A standing axle for the rollers and idlers of a rubber-track undercarriage; one design serves both. Measures are from its middle.

- The wheel turns on two 6204 bearings (20 x 47 x 14 mm), whose inner faces lie 21 mm out on each side. The inner rings must be a light press fit.
- Lip seals for a 20 mm shaft run from 38 to 45 mm out.
- The wheel's bore between the bearings is 40 mm.
- The axle is held between two flat plates 94 mm apart, by one M10 bolt at each end that reaches up to 16 mm in.
- Worst load: 13.4 kN across an idler, rarely, shared by both bearings.
- Mud and water at the ends.
- Yearly quantity: 300.

At 300 a year from bright bar, a plain stepped shape suits the lathe best: C45, 94 mm long, the same at both ends.

The middle is 25 mm thick and 42 mm long, so its shoulders set the bearings' distance and stand 2.5 mm high against the inner rings. The seats are 20.01 mm, which gives the light press fit, and run on at that size to the ends, where the seal lips need the same 20 mm.

At full load each bearing takes 6.7 kN, 19 mm from the plate: 127 N m. There the 20 mm seat is hollow for the bolt's thread, with a section modulus of 736 mm³, so it sees 173 MPa. That is acceptable in C45 for a rare load.

The M10 threads are 25 mm deep, so neither bolt can bottom. Zinc plating protects the axle, with its fits and threads masked.

The part in build123d (millimetres):

```python
"""Wheel axle."""

from build123d import *

LEAD_IN = 0.8
PRESS = 0.01
WHEEL_BEARING, BEARING_SEAT = (20, 47, 14), 21  # ISO 15 bearing 6204-2RS, and where its inner face lies
AXLE_HALF, AXLE_D, AXLE_TAP = 47, 25, 25


def outline(*corners):
    """A face through the corners; a third number rounds that corner."""
    area = sum(a[0] * b[1] - a[1] * b[0] for a, b in zip(corners, corners[1:] + corners[:1]))
    with BuildSketch() as face:
        Polygon(*[c[:2] for c in corners[:: 1 if area > 0 else -1]], align=None)
        for c in corners:
            if len(c) > 2:
                fillet(face.vertices().sort_by_distance((c[0], c[1], 0))[0], c[2])
    return face.sketch


def turned(*corners):
    """Half section (radius, z) of a round piece; a third number chamfers that square corner."""
    points = []
    for k, c in enumerate(corners):
        here = Vector(c[:2])
        ends = (corners[k - 1], corners[(k + 1) % len(corners)])
        points += [here + (Vector(e[:2]) - here).normalized() * c[2] for e in ends] if len(c) > 2 else [here]
    return Plane.XZ * outline(*[(p.X, p.Y) for p in points])


r = (WHEEL_BEARING[0] + PRESS) / 2
half = [(0, AXLE_TAP - AXLE_HALF), (5, AXLE_TAP - AXLE_HALF), (5, -AXLE_HALF), (r, -AXLE_HALF, LEAD_IN), (r, -BEARING_SEAT), (AXLE_D / 2, -BEARING_SEAT)]
with BuildPart() as axle:
    revolve(turned(*half, *[(c[0], -c[1], *c[2:]) for c in half[::-1]]), Axis.Z)

result = axle.part
```
